We need a light box, mouth down, round a drone's batteries, which hang on their own plate inside. Datum: the middle of the roof's inner face, z down. The box rides on four grommets (11 mm hole, 1.5 mm groove) on a 72 × 172 mm rectangle, 72 along x; leads need a 35 mm hole in the middle. The plate's top is at z = 3: 191 mm wide over 216 mm of its length, narrowing to 152 at its ends, 266 mm long. The contents end at z = 66. A key with two 10 mm barrels, 16 mm apart, passes the +x wall at z = 28.5 and mustn't touch it. The lid's floor is 216 × 296 mm inside, corners 40. Its short sides have four 32 mm slots, 54 mm either side of the middle, whose catching edges are 1.9 mm above that floor and 149 mm from the centre. Ten a year.

The box carries only itself and its lid, so thin sheet is enough. Ten a year suits polypropylene formed over one routed tool, and PP survives being flexed every time the lid snaps. The finished wall is 1.5 mm, which fits the grommets' groove. Forming doubles the sheet's area, from about 0.06 to 0.12 m², so start from 3 mm sheet and blow it up before the tool rises, to thin it evenly. Measure the first roof at the grommets' holes, as it tends to stay thickest. Measure the tabs too: the lid's slots leave them 1.9 mm, so scrape thicker ones down to 1.5 mm from above.

Forming wants draft and round corners: 3° on the walls, 34 mm at the mouth's corners and 9 mm round the roof. With 204 × 284 mm inside at the mouth, the walls still clear the plate near the roof. The whole is 75 mm high, which leaves over 7 mm below the contents.

A 5 mm flange stiffens the mouth. Trimming leaves four tabs on it, 24 mm long, that reach 152.5 mm from the centre and so catch the lid's slots by 3.4 mm. They stand beside the corners, where the wall is stiff.

The key's two holes are 13 mm, 1.5 mm clear of the barrels all round.

CAD program (CadQuery, mm):

```python
"""Box, mouth down. Here z = 0 is the mouth's rim and z points up; the brief's datum, the roof's inner face, is at z = 73.5."""

from math import cos, radians, sin, tan
import cadquery as cq

PLATE_T = 1.5  # the battery plate, and the drone's two centre plates above the box
TUBE_D = 16
CLAMP_SPAN = 28  # between those two centre plates
CLAMP_FACE = CLAMP_SPAN / 2
STAR_FACE = CLAMP_FACE + PLATE_T
GROMMET_HOLE = 35
LEG_SPLAY = 15
LEG_TOP, LEG_L = 20, 400
FOOT_HEAD = 3
FOOT_EDGE = 1.2
ARM_Z = ((LEG_TOP + LEG_L + FOOT_HEAD - FOOT_EDGE) * cos(radians(LEG_SPLAY))
         + (TUBE_D / 2 - FOOT_EDGE) * sin(radians(LEG_SPLAY)) + FOOT_EDGE)
HANGER_PITCH = (72, 172)
HANGER_HEAD_L = 8
ROOF_HOLE = 11
ROOF_LIP = 3
HANGER_L = HANGER_HEAD_L + 2 * ROOF_LIP + PLATE_T
TRAY_Z = ARM_Z - STAR_FACE - HANGER_L - PLATE_T
BOX_X, BOX_Y, BOX_CORNER, BOX_H = 204, 284, 34, 75
BOX_WALL, BOX_DRAFT, BOX_EDGE, BOX_ROOT, BOX_FLANGE = 1.5, 3, 9, 3, 5
TAB_PITCH = 108
TAB_L = 24
TAB_REACH = 5.5
TAB_CORNER = 1.2
BOX_Z = TRAY_Z + PLATE_T + ROOF_LIP + BOX_WALL - BOX_H
KEY_DROP = 24
KEY_PITCH = 16
KEY_WALL_HOLE = 13


def box_form(grow):
    """The inside of the box on its base plate; grown by the wall, the outside."""
    side = grow / cos(radians(BOX_DRAFT))
    profile = (
        cq.Sketch()
        .rect(BOX_X + 2 * side, BOX_Y + 2 * side)
        .vertices()
        .fillet(BOX_CORNER + side)
    )
    plate = cq.Workplane(origin=(0, 0, grow - 10)).box(
        BOX_X + 60, BOX_Y + 60, 10, centered=(True, True, False)
    )
    root = cq.selectors.BoxSelector(
        (-BOX_X / 2 - 10, -BOX_Y / 2 - 10, grow - 1),
        (BOX_X / 2 + 10, BOX_Y / 2 + 10, grow + 1),
        boundingbox=True,
    )
    return (
        cq.Workplane()
        .placeSketch(profile)
        .extrude(BOX_H - BOX_WALL + grow, taper=BOX_DRAFT)
        .faces(">Z")
        .edges()
        .fillet(BOX_EDGE + grow)
        .union(plate)
        .edges(root)
        .fillet(BOX_ROOT)
    )


FLANGE_X, FLANGE_Y, FLANGE_CORNER = BOX_X + 2 * BOX_FLANGE, BOX_Y + 2 * BOX_FLANGE, BOX_CORNER + BOX_FLANGE
KEY_Z = TRAY_Z - KEY_DROP - BOX_Z
KEY_WALL = cq.Workplane("YZ", origin=(BOX_X / 2 - KEY_Z * tan(radians(BOX_DRAFT)), 0, KEY_Z))


def box_outline():
    """The flange, with the four tabs that the lid snaps over."""
    tabs = (
        cq.Workplane()
        .rarray(TAB_PITCH, 1, 2, 1)
        .rect(TAB_L, FLANGE_Y + 2 * TAB_REACH)
        .extrude(BOX_H)
    )
    return (
        cq.Workplane()
        .rect(FLANGE_X, FLANGE_Y)
        .extrude(BOX_H)
        .edges("|Z")
        .fillet(FLANGE_CORNER)
        .union(tabs)
        .edges("|Z")
        .filter(lambda e: abs(abs(abs(e.Center().x) - TAB_PITCH / 2) - TAB_L / 2) < 1e-3)
        .fillet(TAB_CORNER)
    )


box = box_form(BOX_WALL).cut(box_form(0)).intersect(box_outline())

roof_holes = (
    cq.Workplane()
    .circle(GROMMET_HOLE / 2)
    .rarray(*HANGER_PITCH, 2, 2)
    .circle(ROOF_HOLE / 2)
    .extrude(BOX_H + 1)
)
key_holes = (
    KEY_WALL
    .rarray(KEY_PITCH, 1, 2, 1)
    .circle(KEY_WALL_HOLE / 2)
    .extrude(2 * BOX_WALL, both=True)
)

result = box.cut(roof_holes).cut(key_holes)
```
